A caged toy quadcopter carries its battery in this lower body shell, and 100,000 are needed a year. Datum: the cross axle's middle, nose to -Y, Z up. The upper shell meets it at z = -2, on a rim from y = -20 to 21 and 30 mm wide. The cell is 17 by 25 by 8 mm, from y = -13.2 back, its top at z = -5.35 under a foam pad; a circuit 12 mm wide sticks out 2 mm behind. It must not shift in a 1 m drop. Four frame arms 3 mm wide cross the rim diagonally, undersides at z = -5.2. A socket 6.2 mm wide lies at the tail, underside at z = -7.4, and two 1.1 mm battery leads pass beneath it and get tugged at every charge. Lamps at (±3.9, -14.7), from z = -9.4 to -5.4, shine forward. Screws of 1.4 mm go up at (0, -17.6) and (±10.5, 18.3), the rear pair through frame tabs resting at z = -5.2.

The shell is injection moulded in ABS with 1 mm walls, drawn downward. Everything that meets the rim is an open notch: the arms have 0.2 mm each side, and the socket drops in from above. Only the two lamp windows face forward, and one slide forms both.

Ribs hold the cell with 0.3 mm on each side and at each end. The rear stops stand apart, so the protection circuit lies between them and takes no push.

At the tail two ledges lie 0.1 mm under the socket. Between them a channel 3 mm wide carries the two leads, and two cross ribs leave only 0.9 mm under the socket for leads of 1.1 mm. That pinch takes the tug before it reaches the cell. The rear floor rises to a shelf under the frame's tabs, so the screws clamp through solid wall. The nose screw sits in a half-round well.

CAD program (CadQuery, mm):

```python
"""Belly."""

import math
import cadquery as cq

DRAFT, FINE_DRAFT = 1, 0.6
CLEAR_D = 1.6
ROTORS = {"front left": (1, -1, -1, 40), "front right": (-1, -1, 1, 139), "rear right": (-1, 1, -1, 35), "rear left": (1, 1, 1, 145)}
SEAM_Z = -2
FRAME_Z = -5.2
ARM_ROOT = 12
ARM_W = 3
BOARD_Z = -3.4
LAMP_Y = -14.7
CELL_W = 17
CELL_L = 25
CELL_Y = -13.2
CELL_PLAY = 0.3
SOCKET_W = 6.2
SOCKET_H = 4
SOCKET_Y = 15.1
POLE_Y = 14.1
SOCKET_Z = BOARD_Z - SOCKET_H
WALL = 1
TAIL_Y = 21
RIM = [(12.7, 24), (13.4, 15), (14.3, 2), (15, -8), (14.5, -13.5), (12.3, -17), (7.4, -19.2), (0, -20)]
RELIEF = 0.3
BROW = [(6, -22), (8.2, -22), (8.2, -17), (9.8, -13.5), (11.5, -6), (10.6, -5.6), (8.9, -13.2), (7, -16.5)]  # outline of a bead on the upper shell; only its x = 8.2 is used here, as the half width of the raised brow
CRADLE_W, CRADLE_PLAY = SOCKET_W + 0.4, 0.1  # two ledges of the belly lie under the socket, with this play, and a tongue of the upper shell lies over it
CHANNEL_W, CHANNEL_H, CLAMP_YS, CLAMP_GAP = 3, 1.3, (18, 20), 0.9  # under it the cell's leads cross two ribs that clamp them against it
BELLY_Z, SHELF_Y, BROW_Z = -14.35, 15.6, -3.6
BELLY_LEVELS = [
    (BELLY_Z, [(10.2, 24), (10.5, 15), (10.8, 2), (11, -8), (10.8, -12.3), (9.7, -15.3), (6.5, -16.6), (0, -17)]),
    (-11, [(11.9, 24), (12.5, 15), (13.3, 2), (13.8, -8), (13.4, -12.8), (11.5, -16), (7.2, -17.9), (0, -18.5)]),
    (-7, [(12.5, 24), (13.2, 15), (14.1, 2), (14.75, -8), (14.25, -13.3), (12.1, -16.7), (7.4, -18.8), (0, -19.5)]),
    (SEAM_Z, RIM),
]
FACE_Y, FACE_SLOPE, FACE_HALF_W, FACE_SPLAY = -18.3, 14, 7, 15
WINDOW_X, WINDOW_Z, WINDOW_W, WINDOW_H = 3.9, -8.8, 2.5, 3.1
NOSE_SCREW, WELL_D = (0, -17.6), 3
TAIL_SCREWS = [(10.5, 18.3), (-10.5, 18.3)]
RIB_T = 0.95
GUIDE_YS = (-10, 0, 9)
GUIDE_Z = -9
STOP_X = 6.8
SHELL_PLAY = 0.2
CELL_END = CELL_Y + CELL_L


def tan(degrees):
    return math.tan(math.radians(degrees))


def both_sides(half):
    return [*half, *((-x, y) for x, y in half[::-1] if x)]


def drafted(x0, x1, y0, y1, widest, end, draft=DRAFT):
    """An upright block that has the outline at one height, and draws in from there."""
    w, l = abs(x1 - x0), abs(y1 - y0)
    less = 2 * abs(end - widest) * tan(draft)
    return (
        cq.Workplane("XY", origin=((x0 + x1) / 2, (y0 + y1) / 2, widest))
        .rect(w, l)
        .workplane(offset=end - widest)
        .rect(w - less, l - less)
        .loft(ruled=True)
    )


ARM_TURNS = [math.degrees(math.atan2(sy, sx)) for sx, sy, _, _ in ROTORS.values()]


def shell_outline(half, z, inset):
    line = cq.Edge.makeSpline([cq.Vector(x, y, z) for x, y in both_sides(half)])
    spots = [k / 32 for k in range(33)]
    points = [line.positionAt(t) + line.tangentAt(t).cross(cq.Vector(0, 0, 1)) * inset for t in spots]
    points = [cq.Vector(p.x, half[0][1], z) if k in (0, 32) else p for k, p in enumerate(points)]
    return cq.Wire.assembleEdges([cq.Edge.makeSpline(points, parameters=spots), cq.Edge.makeLine(points[-1], points[0])])


def belly_skin(inset):
    outlines = [shell_outline(half, z, inset * steep) for (z, half), steep in zip(BELLY_LEVELS, (1.5, 1.12, 1.02, 1))]
    return cq.Workplane(obj=cq.Solid.makeLoft(outlines))


def nose_recess(inset):
    """The face under the brow, and the well of the nose screw."""
    low, high = BELLY_Z - 1, BROW_Z + 2 * inset
    outlines = []
    for z in (low, high):
        face = FACE_Y + inset + (BROW_Z - z) * tan(FACE_SLOPE)
        wide = FACE_HALF_W + inset + (BROW_Z - z) * tan(FACE_SPLAY)
        corners = both_sides([(wide, face), (wide + 1.5, -25)])
        outlines.append(cq.Wire.makePolygon([cq.Vector(x, y, z) for x, y in corners], close=True))
    tip = WELL_D / 2 + inset
    well = cq.Solid.makeCone(tip + (high - low) * tan(FINE_DRAFT), tip, high - low, cq.Vector(*NOSE_SCREW, low), cq.Vector(0, 0, 1))
    return [cq.Solid.makeLoft(outlines, True), well]


def tub(inset):
    """The belly's body, set in by so much: a shelf at the tail, and a recessed face under the brow, which stands proud outside."""
    floor, shelf = BELLY_Z + inset, FRAME_Z - WALL + inset
    body = belly_skin(inset)
    if not inset:
        brow = drafted(-BROW[1][0], BROW[1][0], -25, 0, SEAM_Z, WINDOW_Z - WINDOW_H)
        body = body.union(belly_skin(-RELIEF).intersect(brow))
    profile = [
        (-30, floor),
        (SHELF_Y - 2.5 - 0.4 * inset, floor),
        (SHELF_Y - 0.3 - inset, BELLY_Z + 2.2 + 0.4 * inset),
        (SHELF_Y - inset, shelf),
        (TAIL_Y - inset - 0.1, shelf),
        (TAIL_Y - inset, SEAM_Z),
        (-30, SEAM_Z),
    ]
    body = body.intersect(cq.Workplane("YZ").polyline(profile).close().extrude(30, both=True))
    for recess in nose_recess(inset):
        body = body.cut(recess)
    return body


def nose_windows():
    return (
        cq.Workplane("XZ", origin=(0, LAMP_Y - 0.7, 0))
        .pushPoints([(WINDOW_X, WINDOW_Z), (-WINDOW_X, WINDOW_Z)])
        .rect(WINDOW_W, WINDOW_H)
        .extrude(6)
        .edges("|Y")
        .fillet(0.6)
    )


def cradle(wall, front, rear, top):
    """The trough in the tail, grown by a wall: two ledges for the socket, and between them the channel of the cell's leads."""
    ledge, floor = SOCKET_Z - CRADLE_PLAY - wall, SOCKET_Z - CHANNEL_H - wall
    inner, outer = CHANNEL_W / 2 + wall, CRADLE_W / 2 + wall
    half = [(inner, floor), (inner + (ledge - floor) * tan(3), ledge), (outer, ledge), (outer + (top - ledge) * tan(3), top)]
    return cq.Workplane("XZ", origin=(0, front, 0)).polyline(both_sides(half)).close().extrude(front - rear)


def belly_gaps():
    """The notches in which the arms lie, and the room in the cradle. All are open to the rim."""
    half = ARM_W / 2 + SHELL_PLAY
    notch = drafted(ARM_ROOT + 2, ARM_ROOT + 11, -half, half, FRAME_Z, SEAM_Z, draft=-3)
    room = cradle(0, POLE_Y, 25, SEAM_Z).intersect(drafted(-20, 20, POLE_Y, 25, SEAM_Z, BELLY_Z, draft=3))
    return [*(notch.rotate((0, 0, 0), (0, 0, 1), turn) for turn in ARM_TURNS), room]


belly = (
    tub(0)
    .union(cradle(WALL, SOCKET_Y, TAIL_Y, FRAME_Z - WALL / 2).intersect(drafted(-20, 20, 0, TAIL_Y - 0.2, FRAME_Z, BELLY_Z)))
    .cut(tub(WALL))
)

# ribs between which the cell lies
ribs = [(side * (CELL_W / 2 + CELL_PLAY), side * 20, y - RIB_T / 2, y + RIB_T / 2) for y in GUIDE_YS for side in (1, -1)]
ribs += [(side * STOP_X - RIB_T / 2, side * STOP_X + RIB_T / 2, *ends) for side in (1, -1) for ends in ((-25, CELL_Y - CELL_PLAY), (CELL_END + CELL_PLAY, 25))]
rib_room = tub(WALL / 2)
for rib in ribs:
    belly = belly.union(rib_room.intersect(drafted(*rib, GUIDE_Z, BELLY_Z, draft=-FINE_DRAFT)))

nose_hole = cq.Workplane("XY", origin=(*NOSE_SCREW, BROW_Z)).circle(CLEAR_D / 2).extrude(SEAM_Z - BROW_Z)
tail_holes = cq.Workplane("XY", origin=(0, 0, FRAME_Z - WALL)).pushPoints(TAIL_SCREWS).circle(CLEAR_D / 2).extrude(WALL)
for gap in [*belly_gaps(), nose_windows(), nose_hole, tail_holes]:
    belly = belly.cut(gap)

for y in CLAMP_YS:
    half = CHANNEL_W / 2 + WALL / 2
    belly = belly.union(drafted(-half, half, y - RIB_T / 2, y + RIB_T / 2, SOCKET_Z - CHANNEL_H - WALL / 2, SOCKET_Z - CLAMP_GAP, draft=10))

result = belly
```
